Six places in a bending cell need the same adapter between a bought linear slide and the steel piece that it moves, which makes 360 a year. The slide is 130 mm square with four M8 threads on a 106 mm square; from its centre, the adapter must take either a tube end of 76 × 152 mm in the middle, a flat bar 70 mm wide and 19 mm thick whose underside lies 67 mm out, or a tube 76 mm wide that crosses the plate and ends 80 mm out. The worst load is a 50 kg part held on that crossing tube, 695 mm from the centre.

One plate serves all three pieces if it is longer than the slide. I make it 180 × 130 mm. The 152 mm tube end then has 14 mm at each end for its weld, and the flat bar, which reaches 86 mm out, still lands on the plate beyond the screw heads. The 76 mm tubes pass between the screw rows with 8 mm to spare on each side.

It is laser-cut from 12.7 mm S235, which welds to the other steel pieces. The corners have a 6 mm radius, and four 9 mm holes clear the M8 screws.

The 50 kg part turns the plate with 341 N·m. Shared by four screws 75 mm from the centre, that is 1.1 kN each, which their clamping friction holds.

The model, in FreeCAD:

```python
"""Slide plate."""

import FreeCAD as App
import Part
from FreeCAD import Vector

CLEARANCE = {3: 3.4, 4: 4.5, 5: 5.5, 6: 6.6, 8: 9, 10: 11, 12: 13.5, 16: 17.5, 20: 22, 24: 25}
PLATE_13 = 12.7
BACK = Vector(0, 1, 0)


def both(size, about=0):
    return (about - size / 2, about + size / 2)


AXIS_HIGH = 60
AXIS_SLIDE = 22
AXIS_HOLES = 106
AXIS_PLATE = 130
AXIS_STACK = AXIS_HIGH + AXIS_SLIDE
SLIDE_HOLES = [Vector(x, AXIS_STACK, z) for x in both(AXIS_HOLES) for z in both(AXIS_HOLES)]


def make_slide_plate():
    """Lies on the slide's face, which is y = 82; x = z = 0 is the slide's centre, and y = 0 the face on which the whole linear axis is mounted."""
    plate = Part.makeBox(180, PLATE_13, AXIS_PLATE, Vector(-180 / 2, AXIS_STACK, -AXIS_PLATE / 2))
    corners = [e for e in plate.Edges if abs(e.Length - PLATE_13) < 0.001]
    plate = plate.makeFillet(6, corners)
    holes = [Part.makeCylinder(CLEARANCE[8] / 2, PLATE_13, place, BACK) for place in SLIDE_HOLES]
    return plate.cut(holes)


result = make_slide_plate()
Part.show(result)
```
